Background: a walking toy has a leg module on each side, held to the body only near the top. This part ties the two modules together underneath. A child fits it from below by hand and can take it off again. 100,000 a year.

Datum: the toy's centre, x ahead, y across, z up from the cross shaft, in mm.

- Each module has two plates, at y = 24.0 to 26.8 and 31.6 to 34.4, mirrored on the other side.
- Every plate has two notches, open downward, with round 3 mm seats at x = ±7.5, z = −12.2. Below each seat the throat is also 3 mm wide but lies 0.7 nearer the middle, because of a lip on the outer cheek.
- The plates must keep their places across the toy. Walking loads here stay below 1 N.
- The gearbox above reaches down to z = −10.6.

Four prongs have to reach eight notches, so the part is a flat X, 2.3 mm thick with 2.5 mm bars, and a crossbar at each end carries two prongs. It is one ABS moulding.

The prongs are 2.8 mm round, which passes the 3 mm throat. At the outer plate the prong's tip must spring 0.6 mm inward to get past the lip. At the inner plate, close to the crossbar, the prong is too stiff for that. A flat there, 0.7 mm from the prong's axis, clears the lip by 0.1 mm.

Two 3.8 mm ridges on each prong stand just inside the two plates, with 0.1 mm of play, and a 3.6 mm shoulder meets the inner plate from the other side. So the inner plate is held from both sides, and the outer one cannot move inward. The crossing is thickened to 3 mm, which still leaves 0.1 mm below the gearbox. The snap is light on purpose, for removal by hand.

CAD program (CadQuery, mm):

```python
"""Brace. X under the gearbox, with a ridge inside each plate. A flat lets each prong pass the inner plate's lip; its tip springs 0.6 inward past the outer one's. Here z = 0 is the prongs' axis, 12.2 below the cross shaft."""

import math
import cadquery as cq

SEAT_PLAY = 0.1  # a side, where a piece is only located
LEAD_IN = 0.3
EDGE_R = 0.4
MODULE_Y = 29.2
PLATE_IN, PLATE_OUT = 2.4, 5.2
BRACE_SEAT, SEAT_D = 7.5 - 12.2j, 3
SEAT_LIP = 0.7
PRONG_D, PRONG_END_Y, RIDGE_D, RIDGE_W = 2.8, 34.2, 3.8, 0.9
BRACE_SHOULDER_D, BRACE_SHOULDER_Y = 3.6, 20
BRACE_BAR_Y, BRACE_BAR_W, BRACE_T, BRACE_CROSS_X = 22.3, 2.5, 2.3, 6.4
BRACE_WAIST_D, BRACE_WAIST_L = 3, 7


def heading(point):
    return math.degrees(math.atan2(point.imag, point.real))


r, ridge_r, shoulder_r, inner_face = PRONG_D / 2, RIDGE_D / 2, BRACE_SHOULDER_D / 2, MODULE_Y - PLATE_OUT - SEAT_PLAY
prong = [(0, BRACE_SHOULDER_Y), (shoulder_r - LEAD_IN, BRACE_SHOULDER_Y), (shoulder_r, BRACE_SHOULDER_Y + LEAD_IN), (shoulder_r, inner_face), (r, inner_face)]
for start in (MODULE_Y - PLATE_IN + SEAT_PLAY, MODULE_Y + PLATE_IN - SEAT_PLAY - RIDGE_W):
    prong += [(r, start), (ridge_r, start), (ridge_r, start + RIDGE_W), (r, start + RIDGE_W)]
prong += [(r, PRONG_END_Y - LEAD_IN), (r - LEAD_IN, PRONG_END_Y), (0, PRONG_END_Y)]
diagonal, flat_l = complex(BRACE_CROSS_X, BRACE_BAR_Y), PLATE_OUT - PLATE_IN + 2 * SEAT_PLAY

brace = (
    cq.Workplane("XY")
    .pushPoints([(0, BRACE_BAR_Y), (0, -BRACE_BAR_Y)])
    .box(2 * BRACE_SEAT.real + 1, BRACE_BAR_W, BRACE_T)
)
for way in (diagonal, diagonal.conjugate()):
    bar = cq.Workplane("XY").box(2 * abs(way), BRACE_BAR_W, BRACE_T)
    brace = brace.union(bar.rotate((0, 0, 0), (0, 0, 1), heading(way)))
brace = brace.faces("<Z or >Z").edges().chamfer(EDGE_R)

prongs = (
    cq.Workplane("XY")
    .polyline(prong)
    .close()
    .revolve(360, (0, 0, 0), (0, 1, 0))
    .mirror("XZ", union=True)
)
for x in (BRACE_SEAT.real, -BRACE_SEAT.real):
    brace = brace.union(prongs.translate((x, 0, 0)))

waist = (
    cq.Workplane("XZ")
    .cylinder(BRACE_WAIST_L, BRACE_WAIST_D / 2)
    .faces("<Y or >Y")
    .edges()
    .chamfer(LEAD_IN)
)
flats = (
    cq.Workplane("XY")
    .rarray(2 * (BRACE_SEAT.real + SEAT_D / 2 - SEAT_LIP - SEAT_PLAY + r), 2 * inner_face + flat_l, 2, 2)
    .box(PRONG_D, flat_l, PRONG_D)
)

result = brace.union(waist).cut(flats)
```
